We need the upright that carries the front caster of a floor cleaning robot. It joins two plates. Heights are from the floor, x from the centre line.

- Behind it: a vertical steel flange, 190 wide, flat from height 103 to 130, with six M5 threads at x ±16, ±48 and ±80, height 115.
- Below it: the nose plate, 3 thick, top at height 54, with four 5.5 holes at x ±24 and ±84, 5 ahead of the flange's face.
- On the nose plate: the caster's M10 nut, 8.5 ahead of the flange, its stem ending at height 68.
- Two bumper pins at x ±58, height 72. Their 10 mm heads move back to 5.5 from the flange.

A door sill puts 540 N on the caster, upward or rearward at height 17. Wet floor, detergent. 3,000 a year.

The wall must bolt flat to the flange and also take screws from below in its own edge. That sets the thickness. An M5 thread in a 10 mm edge keeps 2.5 mm of steel on each side; in 6 mm it would keep 0.5. So it is one flat piece of 10 mm mild steel, laser cut, drilled and tapped in a jig, then zinc plated. Nothing is bent or welded.

It is 190 wide, like the flange, and stops at height 128, below the flange's bend. Six 5.5 holes meet the threads behind. The lower edge stands on four feet, each with an M5 thread 9 deep. Between them, a 24 mm slot clears the caster's nut and two arches let the bumper pins move back.

The wall is most stressed at the top of the arches, where 118 x 10 mm is left. A rearward 540 N, 81 mm below, gives 540 x 81 / 1,967 = 22 MPa, far below the steel's 235.

CAD program (build123d, mm):

```python
"""Nose wall. Hangs the nose plate, with the caster, on the base plate's flange.

z is the height from the floor; y runs rearward from the bumper's front edge, and the flange's face is at y = 68.5.
"""

import math
from build123d import *

CUT = Mode.SUBTRACT
Y = Vector(0, 1, 0)
Z = Vector(0, 0, 1)
SIDES = (1, -1)  # left, right
CLEAR = {3: 3.4, 4: 4.5, 5: 5.5, 6: 6.6}  # ISO 273 clearance holes; tapped holes stand at the thread's size
NOSE_Z = (51, 54)
NOSE_WALL_Y, NOSE_WALL_Z, NOSE_WALL_SCREWS, NOSE_SCREW_X, NOSE_THREAD = (58.5, 68.5), 128, [(x, 115) for x in (16, 48, 80)], (24, 84), 9


def tan(degrees):
    return math.tan(math.radians(degrees))


def across(y):
    """The plane at y, with the robot's x and z; its normal looks forward."""
    return Plane.XZ.offset(-y)


def both(points):
    """The points, and their twins on the right."""
    return [(side * p[0], *p[1:]) for side in SIDES for p in points]


def contour(corners, radius=0, grow=0):
    """A closed outline through anticlockwise corners (u, v) or (u, v, radius), grown outward."""
    points, ends = [Vector(*c[:2]) for c in corners], []
    for k, p in enumerate(points):
        a, b = (p - points[k - 1]).normalized(), (points[(k + 1) % len(points)] - p).normalized()
        p = p + (a + b).cross(Z) * (grow / (1 + a.dot(b)))
        r = corners[k][2] if len(corners[k]) > 2 else radius
        r = r and max(r + math.copysign(1, a.cross(b).Z) * grow, 0.4)
        half = math.radians(a.get_angle(b)) / 2
        ends.append((p - a * r * math.tan(half), p + (b - a).normalized() * r * (1 / math.cos(half) - 1), p + b * r * math.tan(half)) if r else (p, p, p))
    edges = []
    for (start, middle, end), following in zip(ends, ends[1:] + ends[:1]):
        edges += [Edge.make_three_point_arc(start, middle, end)] if start != end else []
        edges.append(Edge.make_line(end, following[0]))
    return Wire(edges)


def prism(plane, corners, depth, radius=0, draft=0, grow=0):
    """An outline extruded from a plane; it narrows by the draft."""
    if not draft:
        return Solid.extrude(plane * Face(contour(corners, radius, grow)), plane.z_dir * depth)
    return Solid.make_loft([plane * contour(corners, radius, grow), plane.offset(depth) * contour(corners, radius, grow - abs(depth) * tan(draft))], True)


def rod(start, way, d, draft=0):
    """A cylinder from start along way; it narrows by the draft."""
    plane = Plane(Vector(start), z_dir=way)
    return Solid.make_cone(d / 2, d / 2 - way.length * tan(draft), way.length, plane) if draft else Solid.make_cylinder(d / 2, way.length, plane)


def drill(points, way, d, draft=0):
    add([rod(p, way, d, draft) for p in points], mode=CUT)


def sheet(plane, corners, thickness, radius=0):
    add(prism(plane, corners, thickness, radius))


def mirrored(half):
    """An anticlockwise outline from its left half, given from front to rear or from bottom to top."""
    return half + [(-p[0], *p[1:]) for p in reversed(half)]


NOSE_SCREWS = both([(x, sum(NOSE_WALL_Y) / 2) for x in NOSE_SCREW_X])

(y0, y1), z = NOSE_WALL_Y, NOSE_Z[1]
with BuildPart() as wall:
    arch = [(36, z), (36, 98, 3), (72, 98, 8), (72, z)]  # over a bumper pin
    sheet(across(y1), mirrored([(12, z + 17, 3), (12, z), *arch, (95, z), (95, NOSE_WALL_Z, 6)]), y1 - y0)
    drill([(x, y0, w) for x, w in both(NOSE_WALL_SCREWS)], Y * (y1 - y0), CLEAR[5])
    drill([(*p, z) for p in NOSE_SCREWS], Z * NOSE_THREAD, 5)
    drill([(*p, z) for p in NOSE_SCREWS], Z * (NOSE_THREAD + 2), 4.2)

result = wall.part
```
